A servo reads its output angle from a small sensor whose shaft ends in a flat blade, 3 mm wide and 1.5 mm thick, with its tip bevelled by 0.4 mm. A coupling is needed between this blade and a round-ended slot in the underside of the output gear, 5 x 3 mm and 2.2 mm deep; the blade ends 1.9 mm inside the slot. The two turn together through 172 degrees, reversing constantly with hardly any torque, and lost motion shows directly as position error. At assembly the gear is lowered blind onto the blade, which may be up to 25 degrees out of line. The gearbox is greased, and 30,000 couplings a year are needed.

A rigid coupling needs clearance, and 0.05 mm on a 3 mm blade lets it turn about 1 degree either way. With so little torque, a soft TPU moulding, tight on both sides, does better.

The outside is a round-ended key, 5.1 x 3.1 mm, so it is 0.1 mm tight in the slot and stays there without glue. It is 2.2 mm high and fills the depth. The hole is 1.3 mm wide for the 1.5 mm blade and grips its flats. At 3.4 mm long, it leaves the blade's edges free.

The hole's mouth has a 0.4 mm bevel all round, which opens it to 2.1 mm. The blade's bevelled tip still enters when it is 25 degrees out of line, and is turned straight as the gear goes down. A 0.3 mm bevel on the outer edge at the other end starts the key in its slot.

The part in FreeCAD (millimetres):

```python
"""Sensor drive. A soft key that turns the potentiometer's blade with the output gear, without lost motion"""

import FreeCAD as App
import Part
from FreeCAD import Vector

LEAD_IN = 0.3
SLOT_W, SLOT_L, SLOT_DEPTH = 3, 5, 2.2  # takes the sensor drive
DRIVE_PRESS, DRIVE_GRIP = 0.1, 0.2  # the drive is this much tight in the slot and on the potentiometer's blade
DRIVE_FUNNEL = 0.4  # on the drive and on the blade: they turn a potentiometer that is up to 25 degrees off into line
POT_SHAFT_D = 3
POT_BLADE_T = 1.5

# Outside: a slot with round ends, its top edge chamfered
r = (SLOT_W + DRIVE_PRESS) / 2
x = (SLOT_L + DRIVE_PRESS) / 2 - r
outline = Part.Wire([
    Part.LineSegment(Vector(-x, -r, 0), Vector(x, -r, 0)).toShape(),
    Part.Arc(Vector(x, -r, 0), Vector(x + r, 0, 0), Vector(x, r, 0)).toShape(),
    Part.LineSegment(Vector(x, r, 0), Vector(-x, r, 0)).toShape(),
    Part.Arc(Vector(-x, r, 0), Vector(-x - r, 0, 0), Vector(-x, -r, 0)).toShape(),
])
drive = Part.Face(outline).extrude(Vector(0, 0, SLOT_DEPTH))
nose = [e for e in drive.Edges if abs(e.CenterOfMass.z - SLOT_DEPTH) < 0.001]
drive = drive.makeChamfer(LEAD_IN, nose)

# Hole for the blade, with a funnel at the bottom
hole_l, hole_w = POT_SHAFT_D + 2 * DRIVE_GRIP, POT_BLADE_T - DRIVE_GRIP
hole = Part.makeBox(hole_l, hole_w, SLOT_DEPTH, Vector(-hole_l / 2, -hole_w / 2, 0))
corners = [e for e in hole.Edges if abs(e.CenterOfMass.z - SLOT_DEPTH / 2) < 0.001]
hole = hole.makeFillet(0.3, corners)
drive = drive.cut(hole)
funnel = [
    e for e in drive.Edges
    if abs(e.CenterOfMass.z) < 0.001
    and abs(e.CenterOfMass.x) < hole_l / 2 + 0.01
    and abs(e.CenterOfMass.y) < hole_w / 2 + 0.01
]
drive = drive.makeChamfer(DRIVE_FUNNEL, funnel)

result = drive
Part.show(result)
```
